Needed: the back of a sealed electronics box on a robot's column, 300 a year, in wood dust and hose water. Take the middle of the box as datum, y down. The column offers a machined pad about 130 x 70 mm, centred at y −55, with four M6 threads at x ±50, y −55 ±22, and six 7 mm cables come out of its middle through a 44 mm grommet made for 6 mm plate. The box's cover has a 236 x 200 mm flange with M6 screws at x ±107, y ±65, a 190 mm square gasket and a 170 mm square room inside; a circuit board stands on M3 standoffs at x ±70, y −4 and 76.

Everything here lies in one plane, so a flat laser-cut plate does the job. I choose S235, 6 mm thick: the grommet asks for that, and it gives the M6 cover screws one diameter of thread, so no nuts are needed behind the plate, where it overhangs the pad.

The outline repeats the cover's flange, 236 x 200 mm with 12 mm corners. The 44 mm cable hole and the four 6.6 mm fixing holes are cut with it. All five lie inside the 170 mm room, so the fixing screws are covered and can be reached only with the box open.

The four M6 cover threads and four M3 standoff threads are tapped through afterwards. The M3 threads open into the box, so they have to be sealed when the standoffs go in. The four fixing holes open into it too, and water can creep to them between plate and pad, so the fixing screws go in with sealant under their heads. The plate is powder coated, with its threads masked.

The model, in CadQuery:

```python
"""Converter plate."""

import cadquery as cq

CLEAR = {3: 3.4, 4: 4.5, 5: 5.5, 6: 6.6, 8: 9, 10: 11, 12: 13.5, 16: 17.5, 20: 22, 24: 26}
REAR_PAD_Z = 470
CONVERTER_Z = 415
CONVERTER_PLATE_T = 6
BOARD_SIZE = (150, 90)
BOARD_DROP = 36
CONVERTER_FLANGE = (236, 200, 10)


def corners(w, h):
    return [(-w / 2, -h / 2), (w / 2, -h / 2), (w / 2, h / 2), (-w / 2, h / 2)]


REAR_HOLES = corners(100, 44)
REAR_CABLE_HOLE = 44
CONVERTER_RISE = REAR_PAD_Z - CONVERTER_Z
CONVERTER_HOLES = corners(CONVERTER_FLANGE[0] - 22, CONVERTER_FLANGE[1] - 70)
BOARD_HOLES = corners(BOARD_SIZE[0] - 10, BOARD_SIZE[1] - 10)
STANDOFFS = [(x, y + BOARD_DROP) for x, y in BOARD_HOLES]

plate = (
    cq.Workplane("XY")
    .rect(*CONVERTER_FLANGE[:2])
    .extrude(CONVERTER_PLATE_T)
    .edges("|Z")
    .fillet(12)
)

# rear cable hole and the screws around it
plate = (
    plate.faces(">Z")
    .workplane(origin=(0, -CONVERTER_RISE, 0))
    .hole(REAR_CABLE_HOLE)
    .faces(">Z")
    .workplane(origin=(0, -CONVERTER_RISE, 0))
    .pushPoints(REAR_HOLES)
    .hole(CLEAR[6])
)

# cover threads
plate = plate.faces(">Z").workplane(origin=(0, 0, 0)).pushPoints(CONVERTER_HOLES).hole(6)

# standoff threads
plate = plate.faces(">Z").workplane(origin=(0, 0, 0)).pushPoints(STANDOFFS).hole(3)

result = plate
```
